This is the magnetic core for the output choke of a 60 W step-down converter, 40 V in and 12 V out at most. The choke must keep at least 12 µH while carrying 5 A DC, with peaks of up to 6.4 A at 250 kHz.

It gets 16 turns of 1.2 mm enamelled wire in a single layer, hooked through by machine. Count 1.3 mm for that layer on every face. The wound choke lies flat under a circuit board, between two capacitors whose near sides are 21 mm apart, and may be 9.5 mm tall.

Resin is poured through the middle of the choke into a 3 mm hole in the board, centred 1.4 mm off the choke's axis. That hole must stay fully in view after winding. Everything is then potted for good. Yearly need: 100,000.

A closed ring suits a choke that must leave its middle free. An ungapped ferrite ring would saturate: at a permeability of 2000 and 6.4 A, this path would call for over 6 T. I use iron-silicon-aluminium powder with a permeability of 125, pressed, annealed and epoxy coated.

The 8.5 mm bore leaves a 5.9 mm eye after winding, and the board's hole reaches 2.91 mm from the axis, so it just stays in view. In that bore 16 wires sit 1.4 mm apart, against 1.3 mm for each.

With 15.2 mm outside and 6 mm height, the section is about 20 mm² and the path 37 mm. That gives about 21 µH at no load, and I estimate 14 µH at 5 A, to be measured. Wound, it is 17.8 mm across and 8.6 mm tall. The edges have a 0.6 mm radius to spare the enamel.

CAD program (OpenSCAD, mm):

```openscad
// Choke core.

$fn = 96;

ring_od = 15.2;
ring_id = 8.5;
ring_h = 6;
ring_r = 0.6;

// The section of the choke's ring.
module ring_section() {
    translate([(ring_od + ring_id) / 4, 0])
        offset(r = ring_r)
            square([(ring_od - ring_id) / 2 - 2 * ring_r, ring_h - 2 * ring_r], center = true);
}

rotate_extrude()
    ring_section();
```
